The brush head of a panel-washing robot hangs on a hinge and leans back against this stop, which a user winds along a fixed stainless M8 bolt to set how deep the bristles press. What leans on it is a flat aluminium plate with a slot 9 mm wide astride the bolt; its face stands 20 degrees off square to the bolt with new bristles just touching and 36 degrees when they are worn out, and it pushes with up to about 470 N. A thin M8 nut locks the setting from behind, everything gets wet and gritty, and 200 stops are needed a year.

A flat-faced nut would touch the leaning plate at one corner only. A ball nose of 12 mm radius sits in the slot's two edges at any angle between 20 and 36 degrees.

The nose is cut off 11 mm ahead of the ball's centre, leaving a flat of 4.8 mm radius round the thread. The slot's edges touch the ball 29 degrees or more off its axis, and the flat ends at 24 degrees, so they never reach it.

Brass runs on a wet stainless thread without seizing, as a stainless nut might. It is turned from hexagon bar 25 mm across flats, which leaves the 24 mm ball whole and gives a spanner its grip. Behind the ball's centre 8 mm of hexagon remain, with a flat back for the lock nut. One turn moves the stop by 1.25 mm.

CAD program (OpenSCAD, mm):

```openscad
// Depth nut. Sets how deep the bristles press. From hexagon bar; z = 0 is the centre of its ball nose.

$fn = 96;

DEPTH_NUT_R = 12;
DEPTH_NUT_NOSE = 11;
DEPTH_NUT_BACK = 8;
DEPTH_NUT_HEX = 25;

nose = asin(DEPTH_NUT_NOSE / DEPTH_NUT_R);  // angle at which the ball is cut flat
outside = 2 * DEPTH_NUT_R;
steps = 24;

module hexagon(flats) {
    circle(r = flats / 2 / cos(30), $fn = 6);
}

intersection() {
    rotate_extrude()
        polygon(concat(
            [
                [8 / 2, DEPTH_NUT_NOSE],
                [8 / 2, -DEPTH_NUT_BACK],
                [outside, -DEPTH_NUT_BACK],
                [outside, 0]
            ],
            [for (i = [0 : steps]) DEPTH_NUT_R * [cos(nose * i / steps), sin(nose * i / steps)]]
        ));
    linear_extrude(2 * outside, center = true)
        hexagon(DEPTH_NUT_HEX);
}
```
